This small support feeds 20 A into a rocking contact blade in a switch and is the blade's bearing. Datum: middle of its underside, on an insulating floor; x along the blade, z up.

The blade's body is 4.5 mm wide and 1.0 mm thick. At mid-length two ears widen it to 5.8 mm over a length of 1.7 mm. The underside must rock about a line at z 2.93, 18° each way, under a load of about 4 N at rest and 7 N at mid-throw, and must not creep lengthwise or sideways. A rivet with a 2.0 mm shank and a head 3.6 × 0.8 mm holds the support down at the datum and brings the current.

The chamber is 6.1 mm wide at the floor; keep within x ±4.5 to stay clear of the fixed contacts. Ambient to 65 °C. Two per switch, so 500,000 a year.

A bent strip can be both conductor and bearing, so I make a U from 0.5 mm C260 brass in a progressive die and silver-plate it, because current crosses the rocking joint.

The U is 5.8 mm wide, which leaves 4.8 mm inside: 0.15 mm a side for the blade's body. Its flat base, 4.0 mm between the bends, takes the 3.6 mm rivet head. At 6.0 mm long, the two cheeks together offer 2 × 6.0 × 0.5 = 6 mm² to the current below the notches.

Each cheek has a notch 2.4 mm wide for an ear. Its floor is a ridge at z 2.93 that falls 0.55 mm to either side, a slope of 24.6°, so the ear can rock its 18° and still bear on the crest. The notch rises 1.1 mm above the ridge, slightly more than the ear's thickness, and its sides stop lengthwise creep. The top corners are rounded.

The model, in FreeCAD:

```python
"""Cradle. Origin under the rivet hole. The blade's ears rock on the ridge in each notch."""

from math import cos, radians, sin

import FreeCAD as App
import Part
from FreeCAD import Vector

BLADE_T = 1.0
BLADE_R, BLADE_VEE, ROCK = 16.0, 12, 18  # the radius inside the blade's bow, the slope of its arms, and its rock each way
NOTCH_W = 2.4
NOTCH_DEPTH = 1.1
RIDGE = 0.55
CRADLE_L, CRADLE_W, CRADLE_T, CRADLE_R = 6.0, 5.8, 0.5, 0.4
RIVET_D = 2.0
HEAD_H = 0.8
BUTTON_X = 5.3
BUTTON_H = 0.8
DOME_R = 8.0
RIVET_PLAY = 0.2


def sind(a):
    return sin(radians(a))


def cosd(a):
    return cos(radians(a))


def edges_along(shape, axis, z):
    """The straight edges along an axis at height z."""
    edges = []
    for edge in shape.Edges:
        level = all(abs(v.Z - z) < 1e-5 for v in edge.Vertexes)
        if level and abs(edge.tangentAt(edge.FirstParameter).dot(axis)) > 0.9999:
            edges.append(edge)
    return edges


SLOPE = ROCK - BLADE_VEE
BEND_R = BLADE_R + BLADE_T
CRADLE_H = HEAD_H + DOME_R - BEND_R * cosd(ROCK) + BUTTON_X * sind(SLOPE) - (DOME_R - BUTTON_H - BEND_R) * cosd(SLOPE)
X, Y = Vector(1, 0, 0), Vector(0, 1, 0)

top = CRADLE_H + NOTCH_DEPTH
channel_w = CRADLE_W - 2 * CRADLE_T
channel = Part.makeBox(CRADLE_L, channel_w, top, Vector(-CRADLE_L / 2, -channel_w / 2, CRADLE_T))
channel = channel.makeFillet(CRADLE_R, edges_along(channel, X, CRADLE_T))

notch_points = [(0, CRADLE_H), (NOTCH_W / 2, CRADLE_H - RIDGE), (NOTCH_W / 2, top), (-NOTCH_W / 2, top),
                (-NOTCH_W / 2, CRADLE_H - RIDGE), (0, CRADLE_H)]
notch_wire = Part.makePolygon([Vector(x, -CRADLE_W, z) for x, z in notch_points])
notch = Part.Face(notch_wire).extrude(Vector(0, 2 * CRADLE_W, 0))

rivet_hole = Part.makeCylinder((RIVET_D + RIVET_PLAY) / 2, CRADLE_T)

cradle = Part.makeBox(CRADLE_L, CRADLE_W, top, Vector(-CRADLE_L / 2, -CRADLE_W / 2, 0))
cradle = cradle.makeFillet(CRADLE_R + CRADLE_T, edges_along(cradle, X, 0))
cradle = cradle.cut(channel).cut(notch)
cradle = cradle.makeFillet(CRADLE_T / 2, edges_along(cradle, Y, top))
cradle = cradle.cut(rivet_hole)

result = cradle
Part.show(result)
```
